A service robot's hard plastic bumper ring may touch people's ankles. It needs a soft cover, in two equal halves that meet at the robot's sides.

- The ring is a rounded square of about 500 x 500 mm (exponent 2.95) at its top, 60 mm above the floor. Its face closes in by 1.5 degrees downward and ends in a 4 mm radius at 24 mm. In plan its sides also close in by 2.6 degrees from the seams toward the front and the rear.
- The ring slides 3 mm under a fixed skirt whose lower edge is at 63 mm, so nothing may stand above the ring. The skirt is hard and measures about 502 x 502 mm there. A knock from the front or the rear pushes the ring in by 3 mm before it meets its stop.
- The robot weighs 80 kg and creeps at 0.1 m/s near people, which is 0.4 J.
- A hard knock reaches 300 N.
- Wear: scuffs from shoes and door frames, and damp wiping.
- Quantity: 2,000 halves a year.

Scuffs and wiping rule out open foam, so I mould the cushion in foam with a closed skin and bond it to the ring.

It is 7 mm thick. If 3 mm of that gives way, 0.4 J is taken up at a mean force of 0.4 / 0.003 = 133 N. If the force rises evenly, its peak is twice that, 267 N, which is only just under the 300 N knock. Spread over a 50 mm wide shin and the cushion's 32 mm height, 300 N is about 0.19 MPa.

The skirt sets that thickness. A 5 mm cushion would stand only 250 + 5 - 251 = 4 mm out beyond the skirt and the ring slides in by 3 mm first, so the skirt's hard edge would meet an upright shin after 1 mm of foam. With 7 mm, 250 + 7 - 3 - 251 = 3 mm can give way ahead of the skirt, and the robot measures 514 mm across the cushions.

The top is flush with the ring at 60 mm, so it passes under the skirt. The lower edge stops at 28 mm, above the ring's own bottom. There the outside is already rounding off with an 11 mm radius, which thins the edge to about 4.5 mm and blunts its corner. Its flat underside still stands out from the ring by that much, and a shoe that lifts there can catch it, so the adhesive must reach right down to the edge.

The outside closes in by 1.5 degrees downward like the ring, which serves as draft. The ends lean by 0.7 degrees for the same draw and leave a narrow gap between the halves.

The model, in build123d:

```python
"""Bumper cushion."""

import math
from build123d import *

WALL = 3
SEAM = 0.6
FULLNESS = 2.95  # the plan is a rounded square: 2 would be a circle
SIDE_DRAFT = 2.6
BUMPER_A, BUMPER_Z, BUMPER_R, BUMPER_DRAFT = 255, (24.2, 60), 9, 1.5  # it slides 3 below the skirt
RING_INSET = 5  # from BUMPER_A in to the hard ring's face
CUSHION_T, CUSHION_Z = 7, 28  # skinned foam on the hard ring: 3 can give way ahead of the skirt
HIGH = (Align.CENTER, Align.CENTER, Align.MAX)


def sin(angle):
    return math.sin(math.radians(angle))


def cos(angle):
    return math.cos(math.radians(angle))


def tan(angle):
    return math.tan(math.radians(angle))


def half_ring(z, a, b, inset=0, past=0, fall=0):
    """The front half of a rounded square, inset all round, closed across y = past, and falling away from the seam."""
    def spot(angle):
        reach = (abs(cos(angle)) ** FULLNESS + abs(sin(angle)) ** FULLNESS) ** (-1 / FULLNESS)
        y = past - (b + past) * reach * sin(angle)
        return Vector((a + y * tan(SIDE_DRAFT)) * reach * cos(angle), y, z)

    points = [spot(angle) + (spot(angle + 0.1) - spot(angle - 0.1)).normalized().cross(Vector(0, 0, inset)) for angle in range(0, 181, 10)]
    points[0], points[-1] = spot(0) - (inset, 0, 0), spot(180) + (inset, 0, 0)
    ways = [Vector(-sin(SIDE_DRAFT), side * cos(SIDE_DRAFT), 0) * (b - inset) * math.radians(10) for side in (-1, 1)]
    points, ways = ([Vector(v.X, v.Y, v.Z + v.Y * tan(fall)) for v in row] for row in (points, ways))
    arch = Edge.make_spline(points, ways, parameters=list(range(len(points))), scale=False)
    return Face(Wire([arch, Edge.make_line(points[-1], points[0])]))


def bumper_form(inset, under=RING_INSET):
    """Half of the ring's form, inset all round; its flank lies under the cushion."""
    with BuildPart() as form:
        low = BUMPER_Z[0] + inset
        loft([half_ring(z, size, size, under + inset, past=inset / WALL) for z in (low, BUMPER_Z[1] + inset) for size in [BUMPER_A - (BUMPER_Z[1] - z) * tan(BUMPER_DRAFT)]])
        fillet(form.edges().group_by(Axis.Z)[0].sort_by(SortBy.LENGTH)[-1], BUMPER_R - under - inset)
    return form.part


def trim_bumper_ends():
    """They lean back for the mould."""
    with BuildSketch(Plane.YZ) as end:
        Polygon((-SEAM / 4, 0), (9, 0), (9, 90), (-SEAM / 4 - 90 * tan(0.7), 90), align=None)
    extrude(end.sketch, amount=300, both=True, mode=Mode.SUBTRACT)


with BuildPart() as cushion:
    add(bumper_form(0, RING_INSET - CUSHION_T))
    with Locations((0, 0, CUSHION_Z)):
        Box(600, 600, CUSHION_Z, align=HIGH, mode=Mode.SUBTRACT)
    add(bumper_form(0), mode=Mode.SUBTRACT)
    trim_bumper_ends()

result = cushion.part
```
